This shaft closes and opens the three poles of a vacuum circuit breaker together, swinging through 33 degrees for 10,000 operations and carrying up to 135 N m. Measured from its middle, it turns in needle bearings at -182, -50, 50 and 182 mm, on rings with 25 mm bores; hubs 16 mm wide, each kind at its own angle, sit at -210, 0 and 210 mm (pole cranks, each also pushed sideways with 3 kN), 101 mm (drive), -91.8 mm (latch) and -66.2 mm (buffer), and three light signal levers at -167.5, -36.8 and 35 mm. With the poles open, the first two of these levers point at 163.5 degrees and the third at 280, counted from the rear by way of the top. It goes in endwise through a 44 mm hole in the frame's side and through all these hubs and rings, must stay between side plates 580 mm apart, and is needed 1,500 times a year.

Everything is threaded onto this shaft from one end, so it has one profile from end to end: six splines, 25 mm over the lands and 5 mm wide. Cross pins at the heavy hubs would mean holes where the torque is highest. On splines, 135 N m over six flanks of 2 x 16 mm at 11.5 mm radius, with three quarters bearing, gives about 80 MPa. The hubs and bearing rings centre on the lands, which are ground.

The core between the grooves is 19.5 mm across. Even the full torque would put only about 93 MPa of shear on it. The outer cranks overhang their bearings by 28 mm, and 3 kN x 28 mm makes about 115 MPa of bending there. I therefore use tempered 42CrMo4.

Only the three signal levers are pinned, through 4 mm cross holes that start in the groove floors. The splines are milled in an indexing fixture. At 448 mm the shaft stands 6 mm past the outer cranks.

CAD program (CadQuery, mm):

```python
"""Main shaft. Splined from end to end; the hubs centre on its ground lands."""

from math import cos, pi, radians, sin
import cadquery as cq


def polar(centre, radius, angle):
    return centre[0] + radius * cos(radians(angle)), centre[1] + radius * sin(radians(angle))


SIDES = (-1, 1)
PLAY = 0.2  # end play between neighbours on a pin
FLOAT = 1.5  # each shaft is located at one wall, and has this room at the others, which welding moves
WALL_XS = (-182, -50, 50, 182)
WALL_T = 5
BAY_IN = WALL_XS[2] + WALL_T / 2
SEAT_L = 16
POLE_XS = (-210, 0, 210)
SHAFT_D = 25
LINK_T = 5
CATCH_T = 10
FINGER_PIN_D = 4
SPLINES = 6
SPLINE_W = 5
SPLINE_FLOOR_W = 5.5
SPLINE_ANGLE = 162
SPLINE_PLAY = 0.02
SPLINE_ANGLES = [SPLINE_ANGLE + 360 * k / SPLINES for k in range(SPLINES)]
SPLINE_FLOOR = (SPLINE_W - SPLINE_PLAY + SPLINE_FLOOR_W * cos(pi / SPLINES)) / 2 / sin(pi / SPLINES)
DRIVE_ANGLE = 163.5
POST_WAIST = 5
AUX_ARM_X, FLAG_ARM_X = (x + SEAT_L / 2 + room + CATCH_T / 2 for x, room in zip(WALL_XS, (FLOAT, PLAY)))
PROP_X = BAY_IN - WALL_T - 2 * POST_WAIST - LINK_T / 2
PROP_CAM_ANGLE = 280

SIGNAL_ARMS = [(FLAG_ARM_X, DRIVE_ANGLE), (AUX_ARM_X, DRIVE_ANGLE)]


def cross_holes(body, seats, d):
    """Holes for cross pins, square to the arms at (x, angle)."""
    for x, angle in seats:
        pin = cq.Workplane("XY").cylinder(100, d / 2)
        body = body.cut(pin.rotate((0, 0, 0), (1, 0, 0), angle).translate((x, 0, 0)))
    return body


ends, half = (POLE_XS[0] - 14, POLE_XS[2] + 14), 180 / SPLINES
low, high = [(SPLINE_FLOOR, s * SPLINE_FLOOR_W / 2) for s in SIDES]
groove = (
    cq.Workplane("YZ", origin=(ends[0], 0, 0))
    .polyline([low, polar(low, SPLINE_W, -half), polar(high, SPLINE_W, half), high])
    .close()
    .extrude(ends[1] - ends[0])
)

part = (
    cq.Workplane("YZ", origin=(ends[0], 0, 0))
    .circle((SHAFT_D - SPLINE_PLAY) / 2)
    .extrude(ends[1] - ends[0])
    .edges("%CIRCLE")
    .chamfer(1)
)
for a in SPLINE_ANGLES:
    part = part.cut(groove.rotate((0, 0, 0), (1, 0, 0), a + half))
part = cross_holes(part, [*SIGNAL_ARMS, (PROP_X, PROP_CAM_ANGLE)], FINGER_PIN_D)

result = part
```
